An aircraft's fin needs its moving rear part. It swings ±25° about a hinge line that leans back by 26° from upright.

Datum is the point on that line level with the pushrod. The fin is 8 mm thick at the hinge line, and ends square 0.75 mm ahead of it. Three bought hinges sit at -35, 45 and 125 mm along the line. Each has a leaf 12 mm long, 16 mm wide and 1.2 mm thick, and a 2.6 mm knuckle.

The control horn and its backing plate, each 12 × 16 mm, are centred 14 mm behind the line at the datum, the horn on the right with its seat 2.5 mm from the fin's middle plane. They clamp 4.5 mm of material, with two screw sleeves of 4.6 mm at (11, -5) and (17, 5).

Below, the elevator rises to 53 mm under the datum. The top continues the fin's curve, about 145 mm above the datum at the hinge. The air load is 1.5 N at 17 m/s. Weight at the tail upsets the balance. 3,000 a year.

Weight at the tail decides this piece. With only 1.5 N of air load, solid moulded foam is stiff enough without a spar.

The chord is 40 mm. The section thins evenly from the fin's 8 mm at the hinge line to 3.2 mm at the trailing edge, which still fills in the mould. The foot is cut level 51 mm below the datum, so the raised elevator passes about 2 mm under it.

The front edge starts 0.75 mm behind the hinge line. It falls away at 15° to both faces, which makes room for the swing with only a narrow gap at the middle.

Each hinge leaf goes into a slit at mid-thickness and is glued on both faces, with a small notch for the knuckle. Shallow seats on both sides bring the foam at the horn down to 4.5 mm, and two 4.9 mm holes pass the sleeves. The horn's seat runs forward out through the front edge. If it stopped 2 mm behind the hinge line, it would leave a lip of foam less than 0.9 mm thick there, too thin to fill in the mould.

CAD program (CadQuery, mm):

```python
"""Rudder. x runs aft, square to the hinge line, y up along the line, and z from right to left.
The origin lies 4 mm to the right of the datum, level with the fin's right face.
The fin's points, the rod's place and the foot's height count from the aircraft's nose and belly."""

import math
import cadquery as cq

SEAM = 0.3  # play round pieces that come off
GATE_ROOM = 0.6
EDGE = 3.2  # thickness of all trailing edges
TAIL_THICK = 8
FLAP_CHORD = 40
RUDDER_HINGES = (-35, 45, 125)
FIN_TOE = (992, 27)
FIN_TOP = [(1180, 235), (1240, 245), (1300, 239)]
RUDDER_ROD_AT, RUDDER_SWEEP, RUDDER_FOOT = (1185, 100), 26, 49
HORN_BASE = (12, 16)
HORN_X = 14
HORN_GRIP = 4.5
HORN_SCREW = (3, 5)
TAIL_PIN_Z = TAIL_THICK / 2
HORN_SEAT_Z = 1.5
HORN_SLEEVE = 4.6
HINGE_GAP = 1.5
HINGE_LAND = 2
BEVEL = 15
LEAF = (12, 16, 1.2)
KNUCKLE_ROOM = 1.6
HORN_SPOTS = [(HORN_X + i * HORN_SCREW[0], i * HORN_SCREW[1]) for i in (-1, 1)]


def both_sides(half):
    """A closed outline from its corners on the +y side."""
    return [*((x, -y) for x, y in half), *half[::-1]]


def leaf_seats():
    """Each leaf is buried in a slit at mid-thickness, and glued on both faces."""
    length, width, thick = LEAF
    places = cq.Workplane("XY", origin=(0, 0, TAIL_PIN_Z)).pushPoints([(0, y) for y in RUDDER_HINGES])
    slits = places.box(2 * length, width, thick)
    notches = places.box(2 * KNUCKLE_ROOM, width, 30, combine=False)
    return slits.union(notches)


def horn_seats():
    """The horn's own seat runs out through the front edge, where a lip would be too thin to fill."""
    length, width = HORN_BASE
    seat = cq.Workplane("XY", origin=(0, 0, HORN_SEAT_Z - 10)).box(
        HORN_X + length / 2 + GATE_ROOM, width, 10, centered=(False, True, False))
    grip = cq.Workplane("XY", origin=(HORN_X, 0, HORN_SEAT_Z + HORN_GRIP)).box(
        length, width + 2 * GATE_ROOM, 20 - HORN_GRIP, centered=(True, True, False))
    sleeves = (
        cq.Workplane("XY", origin=(0, 0, HORN_SEAT_Z - 1))
        .pushPoints(HORN_SPOTS)
        .circle((HORN_SLEEVE + SEAM) / 2)
        .extrude(11)
    )
    return seat.union(grip).union(sleeves)


# A tail surface: it thins evenly from the hinge line to the trailing edge.
low, high = (TAIL_THICK - EDGE) / 2, (TAIL_THICK + EDGE) / 2
wedge = (
    cq.Workplane("XZ", origin=(0, 200, 0))
    .polyline([(0, 0), (FLAP_CHORD, low), (FLAP_CHORD, high), (0, TAIL_THICK)])
    .close()
    .extrude(300)
)

# What lies behind the hinge gap, which opens in a V toward both faces.
half = [
    (HINGE_GAP / 2, HINGE_LAND / 2),
    (HINGE_GAP / 2 + 15 * math.tan(math.radians(BEVEL)), HINGE_LAND / 2 + 15),
    (80, HINGE_LAND / 2 + 15),
]
behind = (
    cq.Workplane("XZ", origin=(0, 250, TAIL_PIN_Z))
    .polyline(both_sides(half))
    .close()
    .extrude(400)
)

# All that lies under the curved top of fin and rudder, down to the rudder's foot.
fin_outline = (
    cq.Workplane("XY")
    .transformed(rotate=(0, 0, RUDDER_SWEEP))
    .center(-RUDDER_ROD_AT[0], -RUDDER_ROD_AT[1])
    .moveTo(*FIN_TOP[0])
    .threePointArc(*FIN_TOP[1:])
    .lineTo(FIN_TOP[-1][0], RUDDER_FOOT)
    .lineTo(FIN_TOE[0] + 3, RUDDER_FOOT)
    .lineTo(FIN_TOE[0] + 3, FIN_TOP[0][1] - 30)
    .close()
    .extrude(2 * TAIL_THICK, both=True)
)

result = (
    wedge
    .intersect(behind)
    .intersect(fin_outline)
    .cut(leaf_seats())
    .cut(horn_seats())
)
```
